- A level foothold on the rear of a trailer's fender, which also carries a tail lamp. Sizes are from the axle's centre, to the rear and upward.
- Fender: 185 mm wide. Its crown is a cylinder of 350 mm radius about a line 57 mm above the axle; the front of the foothold may rest on it.
- Fixing: two M6 bolts, 136 mm apart, 349 mm to the rear and 169 mm up. They are square to a flat face that leans forward 22.5 degrees from vertical.
- Lamp: triangle about 171 mm wide, upright, from 236 to 386 mm up. Two M6 screws 40 mm apart at 288 mm, with a 7 mm lead between them.
- Load: 1 kN from a wet shoe, anywhere on the tread.
- Rain, salt water. Two per trailer, 1,200 a year.

The lamp needs an upright face 150 mm high, and the shoe needs a level one, so the step is a strip folded in three planes: foot, riser and tread. It is 2 mm galvanised sheet, DX51D, laser cut and bent on a press brake; at this volume it needs no press tool.

The tread lies 388 mm up, just above the lamp, and is 224 x 174 mm. Its front edge rests on the fender's crown, so it is held at both ends. With 1 kN in the middle, the moment is 1,000 x 224 / 4 = 56 Nm. A flat sheet would see about 480 MPa. Side lips, 36 mm deep, bring that down to about 40 MPa. They taper toward the crown, where the last 20 mm of bare sheet see up to 160 MPa, and are cut away at the corner so that the sheet can fold. The riser has lips too.

Six 20 mm holes drain the tread. They give little grip, since their edges are flush and the two rows leave 112 - 20 = 92 mm of smooth zinc between them, about the width of a shoe and slippery when wet. A strip of self-adhesive grit tape, 80 x 200 mm, therefore lies between the rows and leaves the holes open. It ends 87 - 40 = 47 mm from the tread's sides, so a shoe that stands on the tread can't miss it. The tape is an outdoor grade with rounded corners, pressed onto degreased zinc, and is renewed when its grit wears off. The riser has two screw holes and a 14 mm hole for the lead.

CAD program (FreeCAD, mm):

```python
"""Step. Its front edge bears on the fender's crown."""

import FreeCAD as App
import Part
from FreeCAD import Vector
from math import cos, radians, sin, sqrt, tan


def sind(a): return sin(radians(a))


def cosd(a): return cos(radians(a))


def tand(a): return tan(radians(a))


SIDES = (-1, 1)  # left, right
M6 = 6.6
CABLE_HOLE = 14
LEG_X = 362
LEG_Z = 130
FACET_ANGLE = 22.5
FACET_LENGTH = 110
CROWN_R = 350
KNEE = (LEG_X - FACET_LENGTH * sind(FACET_ANGLE), LEG_Z + FACET_LENGTH * cosd(FACET_ANGLE))
CROWN_Z = sum(KNEE) - CROWN_R * sqrt(2)
FENDER_BOLT_Y, FENDER_BOLT_UP, LAP = 68, -14, -30
ARM_T = 3
LAMP_PITCH = 40
STEP_T, STEP_Z, STEP_W, STEP_LIP, STEP_HOLE, STEP_HOLES_X, STEP_GRID, TAIL_LAMP_Z = 2, 388, 174, 36, 20, 255, (58, 112), 288


def facet(out, up):
    """(x, z) beside the middle of the fender's rear facet."""
    along = FACET_LENGTH / 2 + up
    return LEG_X - along * sind(FACET_ANGLE) + out * cosd(FACET_ANGLE), LEG_Z + along * cosd(FACET_ANGLE) + out * sind(FACET_ANGLE)


STEP_FOOT = facet(ARM_T + STEP_T, 10)

t, (rear, foot), half = STEP_T, STEP_FOOT, STEP_W / 2
front = sqrt(CROWN_R ** 2 - (STEP_Z - t - CROWN_Z) ** 2)
corner, top, lip = rear - 2 * t - 2, STEP_Z - 2 * t - 2, STEP_LIP
lips = [(lambda y, depth: Vector(front, y, STEP_Z - depth), Vector(1, 0, 0), [(front + 20, STEP_Z), (front + 20, top - 2), (front + 80, STEP_Z - lip), (corner - lip + 5, STEP_Z - lip), (corner, top + 1), (corner, STEP_Z)]),
        (lambda y, depth: Vector(rear - depth, y, foot), Vector(0, 0, 1), [(rear, top), (corner + 1, top), (rear - lip, top - lip + 4), (rear - lip, foot + 70), (corner - 2, foot + 35), (rear, foot + 35)])]


def prism(outline, reach):
    """Solid with an (x, z) outline, reaching equally far to both sides."""
    points = [Vector(x, -reach, z) for x, z in outline]
    return Part.Face(Part.makePolygon(points + points[:1])).extrude(Vector(0, 2 * reach, 0))


def bend(body, x, z, radius):
    """Round the sheet's edge that runs along Y through (x, z)."""
    edge = min(body.Edges, key=lambda e: e.CenterOfMass.distanceToPoint(Vector(x, 0, z)))
    return body.makeFillet(radius, [edge])


# The folded sheet: foot, back and tread
inner_foot = (rear - t, foot - t * tand(FACET_ANGLE / 2))
part = prism([
    facet(ARM_T + t, LAP), STEP_FOOT, (rear, STEP_Z), (front, STEP_Z),
    (front, STEP_Z - t), (rear - t, STEP_Z - t), inner_foot, facet(ARM_T, LAP),
], half - 2 * t)
for x, z, radius in (
    (*STEP_FOOT, t),
    (*inner_foot, 2 * t),
    (rear, STEP_Z, 2 * t),
    (rear - t, STEP_Z - t, t),
):
    part = bend(part, x, z, radius)

# Lips along both sides of the tread and of the back
flat = half - 2 * t
edges = []
for at, direction, side in lips:
    outer = Part.Arc(at(flat, 0), at(flat + 2 * t * sind(45), 2 * t - 2 * t * cosd(45)), at(half, 2 * t))
    inner = Part.Arc(at(half - t, 2 * t), at(flat + t * sind(45), 2 * t - t * cosd(45)), at(flat, t))
    section = Part.Wire([
        outer.toShape(),
        Part.LineSegment(at(half, 2 * t), at(half, lip)).toShape(),
        Part.LineSegment(at(half, lip), at(half - t, lip)).toShape(),
        Part.LineSegment(at(half - t, lip), at(half - t, 2 * t)).toShape(),
        inner.toShape(),
        Part.LineSegment(at(flat, t), at(flat, 0)).toShape(),
    ])
    edge = Part.Face(section).extrude(direction * STEP_Z).common(prism(side, half))
    edges += [edge, edge.mirror(Vector(0, 0, 0), Vector(0, 1, 0))]
part = part.multiFuse(edges).removeSplitter()

# Holes in the tread; a strip of grit tape, 80 x 200, is stuck on between their rows
for column in (-1, 0, 1):
    for s in SIDES:
        center = Vector(STEP_HOLES_X + column * STEP_GRID[0], s * STEP_GRID[1] / 2, STEP_Z)
        part = part.cut(Part.makeCylinder(STEP_HOLE / 2, t, center, Vector(0, 0, -1)))

# Fender bolts
bolt_x, bolt_z = facet(ARM_T + t, FENDER_BOLT_UP)
inward = Vector(-cosd(FACET_ANGLE), 0, -sind(FACET_ANGLE))
for s in SIDES:
    part = part.cut(Part.makeCylinder(M6 / 2, t, Vector(bolt_x, s * FENDER_BOLT_Y, bolt_z), inward))

# Tail lamp: two bolts and the cable
for y, diameter in ((-LAMP_PITCH / 2, M6), (LAMP_PITCH / 2, M6), (0, CABLE_HOLE)):
    part = part.cut(Part.makeCylinder(diameter / 2, t, Vector(rear, y, TAIL_LAMP_Z), Vector(-1, 0, 0)))

result = part
Part.show(result)
```
